- The wheel takes the drive from a small motor in a servo, reducing about 3.4 to 1.
- Datum: its pin's axis, with z = 0 at the lower end of the pinion that it turns.
- Motor pinion: brass, 11 teeth, module 0.2, 20 degrees, shifted out 0.35 modules; 4.8 mm away, give or take 0.06 mm; teeth from z = -0.8 to 1.2 mm.
- Own pinion: enters from above with a stub from z = 0 to a shoulder at 1.1 mm. The stub is ten module 0.2 teeth ground to 2.01 mm, with 1.66 mm roots.
- Room: a round well of 7.9 mm, floor at z = -0.05 mm.
- Load: 9.5 mN m at stall, 7,400 rpm, greased.
- 10,000 wheels a year.

With 37 teeth the ratio is 3.36 and the nominal centre distance is exactly 4.8 mm. The wheel is 7.62 mm over its tips, which leaves 0.14 mm all round in the well.

The centre distance can be 0.06 mm short, so the mesh needs spare backlash. I shift the wheel in by 0.45 modules and thin its teeth by 0.035 mm. Together that gives 0.05 mm, enough for about 0.05 / (2 tan 20°) = 0.07 mm.

The tooth force is only 0.0095 / 0.0037 = 2.6 N, so the 16MnCr5 is left soft and just blackened. The bore is broached, and the teeth are then hobbed on a stack of blanks held true by their bores. Moulding would be too coarse: with the centres 0.06 mm short, only 0.05 - 2 × 0.06 × tan 20° = 0.006 mm of backlash is left, and a sintered wheel that is 0.3 % large, 0.023 mm over its tips, takes 0.008 mm. The bore is 2.00 mm, a light press that centres the wheel. Ten keys reach in to 1.8 mm between the stub's teeth and carry the torque. The wheel is 0.9 mm thick, against the shoulder, so it stays 0.25 mm off the floor.

The model, in CadQuery:

```python
"""First wheel. z = 0 is its underside, which lies at z = 0.2 mm from the brief's datum."""

from math import atan, cos, hypot, pi, radians, sin, sqrt, tan
import cadquery as cq

PRESSURE_ANGLE, ROOT_FILLET, TOPPED = 20, 0.3, 0.95  # fillet and addendum in modules
WHEEL_1 = dict(module=0.2, teeth=37, shift=-0.45, thin=0.035)
SMALL_PINION = dict(module=0.2, teeth=10, shift=0.4, addendum=TOPPED)


def tip_d(module, teeth, shift, addendum):
    return module * (teeth + 2 * addendum + 2 * shift)


def root_d(module, teeth, shift):
    return module * (teeth - 2.5 + 2 * shift)


PIN_END = 0.1
WHEEL_1_T = 0.9
KEY_PLAY = 0.005
SEAT, KEYS = 2, 1.8  # the bore's diameter on the stub, and between the keys


def polar(r, angle):
    return r * cos(angle), r * sin(angle)


def toothed(height, module, teeth, shift, thin=0, addendum=1):
    """A spur gear with sharp roots and a tooth on +x."""
    # each flank is two arcs that keep within 0.001 of the involute
    alpha, pitch = radians(PRESSURE_ANGLE), module * teeth / 2
    base = pitch * cos(alpha)
    root, top = root_d(module, teeth, shift) / 2, tip_d(module, teeth, shift, addendum) / 2
    thickness = module * (pi / 2 + 2 * shift * tan(alpha)) - thin
    last = sqrt((top / base) ** 2 - 1)
    rolls = [last * k / 4 for k in range(5)]
    flank = [(base * hypot(1, roll), thickness / (2 * pitch) + tan(alpha) - alpha - roll + atan(roll)) for roll in rolls]
    foot, land, step = flank[0][1], flank[-1][1], 2 * pi / teeth

    outline = cq.Workplane("XY").moveTo(*polar(root, -foot))
    for k in range(teeth):
        mid = k * step
        up = [polar(r, mid - half) for r, half in flank]
        down = [polar(r, mid + half) for r, half in reversed(flank)]
        outline = (
            outline.lineTo(*up[0])
            .threePointArc(up[1], up[2])
            .threePointArc(up[3], up[4])
            .threePointArc(polar(top, mid), polar(top, mid + land))
            .threePointArc(down[1], down[2])
            .threePointArc(down[3], down[4])
            .lineTo(*polar(root, mid + foot))
            .threePointArc(polar(root, mid + step / 2), polar(root, mid + step - foot))
        )
    return outline.close().extrude(height)


def keyed_bore(height):
    return (
        toothed(height, **SMALL_PINION, thin=-KEY_PLAY)
        .intersect(cq.Workplane("XY").circle(SEAT / 2).extrude(height))
        .union(cq.Workplane("XY").circle(KEYS / 2).extrude(height))
    )


def countersink(d, size, z):
    """A 90 degree lead-in for a hole of diameter d whose mouth lies at height z and looks up."""
    return cq.Workplane(
        obj=cq.Solid.makeCone(d / 2 + size, d / 4, d / 4 + size, cq.Vector(0, 0, z), cq.Vector(0, 0, -1))
    )


thickness = WHEEL_1_T
root = root_d(WHEEL_1["module"], WHEEL_1["teeth"], WHEEL_1["shift"]) / 2

# A wheel has a gap on +x, where its own pinion has a tooth.
wheel = (
    toothed(thickness, **WHEEL_1)
    .edges("|Z")
    .filter(lambda e: hypot(e.Center().x, e.Center().y) < root + 0.001)
    .fillet(ROOT_FILLET * WHEEL_1["module"])
    .rotate((0, 0, 0), (0, 0, 1), 180 / WHEEL_1["teeth"])
)

result = wheel.cut(keyed_bore(thickness)).cut(countersink(SEAT, PIN_END, thickness))
```
